A flat cover for the top tray of a sewing box, two to a box, 20,000 a year. The tray measures 166 x 165 mm outside, and its twin stands 3 mm from the inner end.

The lid turns about a pin 2 mm outside the tray's outer end and 1.7 mm below the lid's underside. Two hinge leaves lie under it. Their screw holes are 12.5 mm in from the outer edge, at 32 and 50 mm either side of the centreline; the screws are 2.5 x 8 mm, through a leaf 1.6 mm thick. The grip of the box's carrying handle comes within 179 mm of the pin, and the handle's two uprights stand 171 mm apart, 3 mm outside the tray's sides at its inner end. The lid must swing between the uprights and past the grip.

Open, the lid's outer top edge leans on a wooden dowel, and a 10 N press at the far end puts 190 N there. The user lifts the lid by a wooden pull near the inner end, with a 14 mm wide flat and two pilots 18 mm apart, held by 3 x 20 mm countersunk screws from below. It must stay flat from 30 to 70 % humidity.

Staying flat decides the material. A solid board this wide would cup and change its width with the seasons, so I saw the lid from 9 mm plywood. It covers the tray exactly, 166 x 165 mm. Its far edge swings at a radius of 168 mm, which passes the grip by 11 mm, and its sides clear the uprights by (171 − 165) / 2 = 3 mm each.

The top edges are rounded to 4 mm on the router. That is kind to the hand, and gives the edge that leans on the dowel a round face instead of a corner that would crush.

The hinge screws reach 8 − 1.6 = 6.4 mm into the wood. Their pilots are 1.7 mm across and 7 mm deep, which leaves 2 mm under the top face. The pull sits 36 mm from the inner edge, far from the hinge, so lifting is light. Its two 3.4 mm holes are countersunk from below, and the screws get 11 mm into the pull. All holes are drilled from the underside in one jig.

The model, in CadQuery:

```python
"""Lid. The origin is in the middle of the underside, and the outer, hinged end is at -X."""

import cadquery as cq

LENGTH = 335
WIDTH = 165
WALL = 9
STACK_GAP = 3
TRAY = (LENGTH - STACK_GAP) / 2
LID_T, LID_R = 9, 4
PULL_SCREW_Y = (-9, 9)
LID_PULL_INSET = 36
LID_PULL_X = TRAY / 2 - LID_PULL_INSET
HINGE_Y = 41
HINGE_HOLE_PITCH = 18
LID_LEAF_W = 17  # on the wood; it sets the screws 5 diameters back from the edge that the open lid leans on
LID_SCREW_INSET = LID_LEAF_W - WALL / 2
HINGE_SCREW_Y = [a * HINGE_Y + b * HINGE_HOLE_PITCH / 2 for a in (-1, 1) for b in (-1, 1)]
PULL_HOLE = 3.4
HINGE_PILOT = 1.7
LID_PILOT_DEPTH = 7
PULL_SINK = 6

result = (
    cq.Workplane("XY")
    .box(TRAY, WIDTH, LID_T, centered=(True, True, False))
    .faces(">Z")
    .edges()
    .fillet(LID_R)
    .faces("<Z")
    .workplane(origin=(0, 0, 0))
    .pushPoints([(LID_SCREW_INSET - TRAY / 2, y) for y in HINGE_SCREW_Y])
    .hole(HINGE_PILOT, LID_PILOT_DEPTH)
    .pushPoints([(LID_PULL_X, y) for y in PULL_SCREW_Y])
    .cskHole(PULL_HOLE, PULL_SINK, 90)
)
```
